This block joins a ball nut to the lift carriage of a wafer robot and also meets the lift's end stops. Origin: the upright screw's axis, at the nut's flange seat; y points to the carriage.
- Nut: flange below the seat, body 28 mm across going up. Its M5 holes lie on a 38 mm circle at 0, 45, 135 and 180 degrees from x.
- Carriage face at y 33, with a shim of about 1 mm; M8 clearance holes at x ±26, z 8.
- Stop bars with pads, 68 wide, fill y -30 to -21 above and below. The pads' faces are 74 mm apart and travel must be 68. At the low stop the lower pad's face lies 3 mm above the seat.
- Wall behind the bars at y -30; side walls at x -45 and 43.
- Drive peak 3.3 kN; a coasting stop gives an estimated 5.4 kN.
- 60 a year.

Pads 74 mm apart and 68 mm of travel leave 6 mm for whatever meets them, so the block gets a 6 mm lip at z 3 to 9. The lip reaches y -29, 1 mm short of the wall. The body stops at y -20, 1 mm clear of the stop bars. It is 68 wide and 26 high, milled from aluminium 6061-T6 with a 28 mm bore and a lead-in on the seat side.

The pad's force acts about 5 mm from the lip's root: 5,400 x 5 / (68 x 6² / 6) = 66 MPa, well under the alloy's yield.

The joint to the carriage sets the block's height. In a block 16 mm high, two M8 would sit 8 mm from the edge. The stop's blow acts 57 mm out and could reach 5.4 x 57 / 8 = 38 kN, or 19 kN each if the nut took no share. That exceeds a usual M8 preload, about 11 kN in stainless steel A2-70, by some 8 kN, so such a joint could open in a coasting stop. The block is therefore 26 mm high, level with the top of the nut's body, and takes two M10 x 30 at x ±24, z 13. Then 5.4 x 57 / 13 = 24 kN, or 12 kN each, against a preload of about 18 kN. The drive's peak acts 32 mm from the joint and adds less: 3.3 x 32 / 13 = 8.1 kN, or 4.1 kN each. A coasting stop must still be tested.

The carriage's designer is asked for two 11 mm holes at x ±24, z 13 in place of the M8 clearance holes, and the shim's designer for the same holes and a height of 26 mm. The nut's M5 threads are 12 mm deep, since all 26 mm would be over five diameters to tap.

The model, in CadQuery:

```python
"""Lift nut block. Here the screw's axis stands at x 0, y -139 and the nut's flange seat at z 25; the axes point as in the brief."""

import math
import cadquery as cq

PITCH = {3: 0.5, 4: 0.7, 5: 0.8, 6: 1, 8: 1.25, 10: 1.5, 12: 1.75, 16: 2}
TAP_DRILL = {3: 2.5, 4: 3.3, 5: 4.2, 6: 5, 8: 6.8, 10: 8.5, 12: 10.2, 16: 14}
DRILL_POINT = 140
LEAD_IN = 0.5
SHIM = 1  # between the block and the carriage; picked from 0.7 to 1.3 at assembly, so that the nut runs on its screw's axis


def polar(r, angle):
    return r * math.cos(math.radians(angle)), r * math.sin(math.radians(angle))


AXIS_H = 30  # from the wall behind the stop bars to the screw's axis

LIFT_Y = -139
CHANNEL_Y = LIFT_Y - AXIS_H
NUT_D, FLANGE_T, BOLT_CIRCLE = 28, 10, 38
LIFT_NUT_Z, LIFT_NUT_X, LIFT_NUT_FRONT, LIFT_LIP_Z = (25, 51), 34, CHANNEL_Y + 1, (28, 34)  # nut block, as high as the nut's body; its front lip meets the stops
BACK_PLATE_Y = (-106, -93)
LIFT_STOP_T = 9


def block(x, y, z):
    return cq.Workplane("XY", origin=(x[0], y[0], z[0])).box(x[1] - x[0], y[1] - y[0], z[1] - z[0], centered=False)


def tapped(places, d, length, grip):
    """Blind tapped holes, with their drill points, into the workplane's points."""
    depth = math.ceil(length - grip + 2 * PITCH[d])
    drilled = depth + 2 * PITCH[d]
    r = TAP_DRILL[d] / 2
    tip = drilled + r / math.tan(math.radians(DRILL_POINT / 2))
    tool = (
        cq.Workplane("XZ")
        .polyline([(0, 0), (d / 2, 0), (d / 2, depth), (r, depth), (r, drilled), (0, tip)])
        .close()
        .revolve(360, (0, 0), (0, 1))
        .val()
    )
    return places.eachpoint(lambda loc: tool.moved(loc), useLocalCoordinates=True)


root = CHANNEL_Y + LIFT_STOP_T + 1
back = BACK_PLATE_Y[0] - SHIM
x = (-LIFT_NUT_X, LIFT_NUT_X)

# A fitted bore with a lead-in at the flange seat
part = (
    block(x, (root, back), LIFT_NUT_Z)
    .union(block(x, (LIFT_NUT_FRONT, root), LIFT_LIP_Z))
    .faces(">Z")
    .workplane(origin=(0, LIFT_Y, LIFT_NUT_Z[1]))
    .hole(NUT_D)
    .faces("<Z")
    .edges("%CIRCLE")
    .chamfer(LEAD_IN)
)

nut_places = cq.Workplane("XY", origin=(0, LIFT_Y, LIFT_NUT_Z[0])).pushPoints(
    [polar(BOLT_CIRCLE / 2, a) for a in (0, 45, 135, 180)]
)
block_places = cq.Workplane("XZ", origin=(0, back, sum(LIFT_NUT_Z) / 2)).pushPoints([(-24, 0), (24, 0)])

result = (
    part
    .cut(tapped(nut_places, 5, 20, FLANGE_T))
    .cut(tapped(block_places, 10, 30, BACK_PLATE_Y[1] - BACK_PLATE_Y[0] + SHIM))
)
```
